A single seating pin for a wafer pod stands at the middle of a deck 620 mm wide, and this beam carries it to the side rails. The datum is the underside of the 2 mm deck sheet, which lies on the beam. The rails' undersides are 25 mm below it, and nothing may hang lower, because another pod passes beneath. Each rail has a 3 mm breather hole 10 mm below the datum, which must open into any hollow in the beam. The pin screws into a round boss of 12 mm diameter that comes down through the sheet at mid-span and must be held at two levels. The pin brings 120 N downward and can be knocked fore and aft with 150 N, 43 mm above the datum. The deck may sag 2 mm. Cleanroom air and alcohol wipes; 400 a year.

A 20 × 20 × 1.5 box tube in 304 fits the 25 mm of depth with 5 mm to spare, and its bore is centred on the rails' breather holes. It is sawn square to 620 mm, so the rails close its ends.

Holes of 12.3 mm through the top and bottom walls at mid-span take the 12 mm boss with 0.15 mm a side. The boss can be welded to the deck above and to the bottom wall 20 mm lower, so a knock is resisted by a couple and not by one thin wall.

The holes make mid-span the weakest section. As a simply supported beam it sees 120 × 620/4 = 18.6 N·m on 292 mm³, or 64 MPa, before counting the welded boss. Sag is about 0.5 mm.

The model, in FreeCAD:

```python
"""Front cross member."""

import FreeCAD as App
import Part
from FreeCAD import Vector

WIDTH = 680
TUBE, CORNER = 30, 2
WALL = 1.5
CROSS, CROSS_HOLE = 20, 12.3  # the tube's side, and the holes for the pin's boss
INNER_W = WIDTH - 2 * TUBE


def rounded_bar(length, w, h, radius):
    """Along x, about its middle, with its long edges rounded."""
    bar = Part.makeBox(length, w, h, Vector(-length / 2, -w / 2, -h / 2))
    long_edges = [e for e in bar.Edges if e.BoundBox.XLength > length / 2]
    return bar.makeFillet(radius, long_edges)


def box_tube(length, w, h):
    """Along x, about its middle."""
    outside = rounded_bar(length, w, h, CORNER)
    inside = rounded_bar(length, w - 2 * WALL, h - 2 * WALL, CORNER - WALL)
    return outside.cut(inside)


tube = box_tube(INNER_W, CROSS, CROSS)
hole = Part.makeCylinder(CROSS_HOLE / 2, 2 * CROSS, Vector(0, 0, -CROSS))

result = tube.cut(hole)
Part.show(result)
```
